The deck carries the control head of a UV lamp tower and steadies the lamps' tops. Datum: the tower's axis; 90 degrees is the rear.

- Posts below: M8, radius 175.4 mm, at 45, 135, 225 and 315 degrees.
- Sixteen lamp stations, radius 212.5, every 22.5 degrees from 11.25. At each, a 48 mm neck passes 8 mm further out; two M4 screws sit 18 mm further in, 21 mm to either side.
- A 250 mm core lifts out through the middle. Its 290 mm lid has M4 screws at radius 139, every 90 degrees from 22.5.
- Seam posts above: M5, 12 mm wide, radius 238, in line with the posts.
- A 2 mm shroud surrounds and rests on it: lobes of 48 mm radius centred at 222 over the lamps, valleys of 12, and 2 mm straights between them; at its four seams, in line with the posts, the valley's floor is flat for 14 mm. At 90 degrees its edge, notched 9 mm, must resist 110 N outward.
- 17 l/s of air leaves downward, behind the lamps.
- Fifteen leads need tying; earthed by a strap to an M5 stud, and passes the earth on to posts, seam posts and lamp necks.
- 120 yearly.

Nearly every feature is a hole or an outline in one plane, so the deck is a flat 3 mm 5052 sheet, laser cut and anodised, with its faces masked at the earth stud and wherever posts, seam posts and lamp necks are screwed on.

The middle opening is 264 mm. The core passes with 7 mm all round, and the lid still covers a 13 mm rim, where clinch nuts take its screws. The lamp necks get 48.3 mm holes, close enough to place them.

The rim follows the shroud 0.4 mm inside it. Four 12 mm tabs reach out under the seam posts and carry the shroud.

At the rear a 5 mm stem passes the shroud's notch and ends in a T about 18 mm wide. The 9 mm notch can't slip over it, so a pull on the shroud ends at the deck.

Sixty slots of 22 × 4 mm let the air out between core and lamps. Their 5,070 mm² keep it to about 3.4 m/s. Pairs of small slots take the cable ties.

The part in CadQuery (millimetres):

```python
"""Deck."""

import math
import cadquery as cq

LAMPS = 16
LAMP_STEP = 360 / LAMPS
LAMP_CIRCLE = 425
LAMP_ANGLES = [(k + 0.5) * LAMP_STEP for k in range(LAMPS)]
CORNERS = [45, 135, 225, 315]  # posts and the shroud's seams
SIDES = [0, 90, 180, 270]
REAR = SIDES[1]  # the side of the handles, the controls and the cord
CLEAR = {3: 3.4, 4: 4.5, 5: 5.5, 8: 9}
DECK_T = 3
SHROUD_T = 2
LOBE_CENTRE, LOBE_R, VALLEY_R, FLANK = 222, 48, 12, 2
SEAM_W, SEAM_FLAT, SEAM_PLAY = 12, 7, 0.2
SEAM_IN = 232
SEAM_OUT = 256
SEAM_SCREW_R = 238
PROBE_LOBE, PIR_LOBES = 0, [1, 3]  # counted from the left seam of a quarter
HOOK_STEM = 5
HOOK_HEAD = 7
HOOK_PLAY = 0.8
POST_XY = 124
POST_R = POST_XY * math.sqrt(2)
LAMP_AHEAD = 8  # a lamp's neck stands this far outward of its station's centre
SEAT_SCREWS = [(-18, -21), (-18, 21)]
NECK_D = 48
NECK_PLAY = 0.3
DECK_OPENING = 264
LID_SCREW_R = 139
LID_ANGLES = [side + LAMP_STEP for side in SIDES]
DECK_EARTH = (152, 80)
EXHAUST_R, EXHAUST_SLOT, EXHAUST_STEP, EXHAUST_SLOTS = 167, (22, 4), 3, 15  # in the deck, on each side
CLINCH_HOLE = 5.4
STUD_HOLE = 5
TIE_SLOT, TIE_SLOTS = (3, 6), 8  # two slots leave a bridge for a cable tie
DECK_TIE_R, DECK_TIE_TURN = 150, {0: -5, 1: 5, 3: 5}  # degrees beside each sensor's lobe
CONTROL_TIES = {"arm": (DECK_TIE_R, 74), "stop": (DECK_TIE_R, 92), "mains": (172, 119)}  # radius and angle


def polar(radius, angle, z=0):
    return (radius * math.cos(math.radians(angle)), radius * math.sin(math.radians(angle)), z)


def pair(distance):
    return (-distance / 2, distance / 2)


def flank_angle(flat):
    """The slope between a lobe and a valley whose floor is flat over that half width."""
    aside = LOBE_CENTRE * math.sin(math.radians(LAMP_STEP / 2)) - flat
    radii = LOBE_R + VALLEY_R
    return math.degrees(math.asin(aside / math.hypot(radii, FLANK)) - math.atan2(FLANK, radii))


MID_SLOPE, END_SLOPE = flank_angle(0), flank_angle(SEAM_FLAT)
SEAM_R = polar(LOBE_CENTRE, LAMP_STEP / 2)[0] + polar(LOBE_R + VALLEY_R, END_SLOPE)[0] - polar(FLANK, END_SLOPE)[1] - VALLEY_R
VALLEY_CENTRE = polar(LOBE_CENTRE, LAMP_STEP / 2)[0] + polar(LOBE_R + VALLEY_R, MID_SLOPE)[0] - polar(FLANK, MID_SLOPE)[1]
NOTCH_R = 1.5
END_LOBE, MID_LOBE = END_SLOPE + LAMP_STEP + MID_SLOPE, LAMP_STEP + 2 * MID_SLOPE
FLUTE_TURNS = [-END_SLOPE, END_LOBE, -2 * MID_SLOPE, MID_LOBE, -2 * MID_SLOPE, MID_LOBE, -2 * MID_SLOPE, END_LOBE, -END_SLOPE]
SENSORS = ([(corner, lobe, f"PIR{2 * q + k}") for q, corner in enumerate(CORNERS) for k, lobe in enumerate(PIR_LOBES, 1)]
           + [(corner, PROBE_LOBE, f"UV{q}") for q, corner in enumerate(CORNERS, 1)])
DECK_TIES = [(DECK_TIE_R, corner + LAMP_ANGLES[lobe] + DECK_TIE_TURN[lobe]) for corner, lobe, _ in SENSORS] + list(CONTROL_TIES.values())


def flutes(inset):
    """The closed line of the four shroud quarters, that far inside their outer face, with a seam on +x."""
    at, heading = cq.Vector(SEAM_R - inset, SEAM_FLAT, 0), 90
    line = cq.Workplane("XY").moveTo(at.x, at.y)
    for k, turn in enumerate(len(CORNERS) * FLUTE_TURNS, 1):
        radius = LOBE_R - inset if turn > 0 else VALLEY_R + inset
        side = math.copysign(90, turn)
        centre = at + cq.Vector(*polar(radius, heading + side))
        middle = centre + cq.Vector(*polar(radius, heading - side + turn / 2))
        end = centre + cq.Vector(*polar(radius, heading - side + turn))
        heading += turn
        at = end + cq.Vector(*polar(FLANK if k % len(FLUTE_TURNS) else 2 * SEAM_FLAT, heading))
        line = line.threePointArc((middle.x, middle.y), (end.x, end.y)).lineTo(at.x, at.y)
    return line.close()


def shroud_hook():
    """About the centre of a valley: its stem passes the shroud's notch, and its head lies in the valley."""
    face = HOOK_HEAD - VALLEY_R
    beyond = cq.Workplane("XY", origin=(face, 0, 0)).box(LOBE_R, LOBE_R, DECK_T, centered=(False, True, False))
    stem = cq.Workplane("XY", origin=(face - VALLEY_R, 0, 0)).box(VALLEY_R, HOOK_STEM, DECK_T, centered=(False, True, False))
    return (
        cq.Workplane("XY", origin=(HOOK_PLAY, 0, 0))
        .circle(VALLEY_R)
        .extrude(DECK_T)
        .cut(beyond)
        .edges("|Z")
        .fillet(NOTCH_R)
        .union(stem)
    )


inset = SHROUD_T + 2 * SEAM_PLAY
deck = (
    flutes(inset)
    .extrude(DECK_T)
    .rotate((0, 0, 0), (0, 0, 1), CORNERS[0])
    # tabs under the seam posts carry the shroud
    .polarArray((SEAM_IN + SEAM_OUT) / 2, CORNERS[0], 360, 4)
    .rect(SEAM_OUT - SEAM_IN, SEAM_W)
    .extrude(DECK_T)
    .union(shroud_hook().translate((VALLEY_CENTRE, 0, 0)).rotate((0, 0, 0), (0, 0, 1), REAR))
    .pushPoints([(0, 0)])
    .circle(DECK_OPENING / 2)
    .cutBlind(DECK_T)
)

# lamp stations
deck = (
    deck.polarArray(LAMP_CIRCLE / 2 + LAMP_AHEAD, LAMP_ANGLES[0], 360, LAMPS)
    .circle((NECK_D + NECK_PLAY) / 2)
    .cutBlind(DECK_T)
)
for x, y in SEAT_SCREWS:
    along = LAMP_CIRCLE / 2 + x
    deck = (
        deck.polarArray(math.hypot(along, y), LAMP_ANGLES[0] + math.degrees(math.atan2(y, along)), 360, LAMPS)
        .circle(CLEAR[4] / 2)
        .cutBlind(DECK_T)
    )

for side in SIDES:  # the cooling air leaves downward, behind the lamps
    spread = EXHAUST_STEP * (EXHAUST_SLOTS - 1)
    deck = (
        deck.polarArray(EXHAUST_R, side - spread / 2, spread, EXHAUST_SLOTS)
        .slot2D(*EXHAUST_SLOT)
        .cutBlind(DECK_T)
    )

deck = (
    deck.polarArray(SEAM_SCREW_R, CORNERS[0], 360, 4)
    .circle(CLEAR[5] / 2)
    .cutBlind(DECK_T)
    .polarArray(POST_R, CORNERS[0], 360, 4)
    .circle(CLEAR[8] / 2)
    .cutBlind(DECK_T)
    .polarArray(LID_SCREW_R, LID_ANGLES[0], 360, 4)
    .circle(CLINCH_HOLE / 2)
    .cutBlind(DECK_T)
    .pushPoints([DECK_EARTH])
    .circle(STUD_HOLE / 2)
    .cutBlind(DECK_T)
    .pushPoints([
        cq.Location((0, 0, 0), (0, 0, 1), angle) * cq.Location((radius, y, 0))
        for radius, angle in DECK_TIES
        for y in pair(TIE_SLOTS)
    ])
    .slot2D(TIE_SLOT[1], TIE_SLOT[0])
    .cutBlind(DECK_T)
)

result = deck
```
